A hub motor's fixed axle lies in an open seat on the underside of a suspension carrier. This part closes the seat and stops the axle from turning. Datum: the axle's centre.
- Axle: 15 mm in diameter, with a flat 5.5 mm below centre that faces down and is 34.5 mm long.
- Carrier: underside 5 mm below centre, 28 mm wide along the axle, with M6 threads 16 mm to each side of it.
- Two M6 × 20 socket screws, tightened to 4.5 N m.
- The motor's peak torque on the axle is 12 N m, in both directions.
- The carrier's legs leave 116 mm between them, across the axle.
- Close to the floor: dust and wet mopping.
- Quantity: 1,000 a year.

A flat bar across the axle's flat does both jobs, because the flat stands 0.5 mm proud of the carrier. The screws therefore squeeze the axle before the bar can touch anything else.

At 4.5 N m each screw pulls about 4.5 / (0.2 × 0.006) = 3,750 N. The flat is 10.2 mm wide, so 7,500 N resists turning with up to 7,500 × 0.0051 = 38 N m, three times the peak torque.

The same pull bends the bar. From a screw to the flat's edge is 10.9 mm, which gives 3,750 × 0.0109 = 41 N m. In mild steel 28 mm wide and 8 mm thick that is 137 MPa; at 6 mm it would be 243 MPa, past yield.

The outline is 28 × 52 mm with 4 mm corners, as wide as the carrier. It is cut by laser, and the two 6.6 mm holes are drilled. Powder coat keeps rust off. It is masked under the two screw heads and where the bar bears on the flat: the screws stretch by only about 0.01 mm, so a coat that creeps there would cost them much of their pull.

The model, in build123d:

```python
"""Axle cap. Bears on the axle's flat and stands 0.5 off the carrier, so that its screws, tightened to 4.5 N m, squeeze.

The axle runs along x. The origin is the middle of the cap's underside, 13.5 below the axle's centre; the face at z = 8 bears on the flat."""

from build123d import *

SIDES = (-1, 1)
CLEAR = {3: 3.4, 4: 4.5, 5: 5.5, 6: 6.6}  # clearance holes
HEAVY = 8
CARRIER_W = 28
CAP_T, CAP_W, CAP_SCREWS = HEAVY, 52, 32


def plate(outline, t, holes):
    """A flat plate with its holes, given as diameter and places. Tapped holes have the thread's diameter."""
    with BuildPart() as flat:
        with BuildSketch():
            add(outline)
            for d, places in holes:
                with Locations(*places):
                    Circle(d / 2, mode=Mode.SUBTRACT)
        extrude(amount=t)
    return flat.part


with BuildSketch() as outline:
    RectangleRounded(CARRIER_W, CAP_W, 4)

result = plate(outline.sketch, CAP_T, [(CLEAR[6], [(0, s * CAP_SCREWS / 2) for s in SIDES])])
```
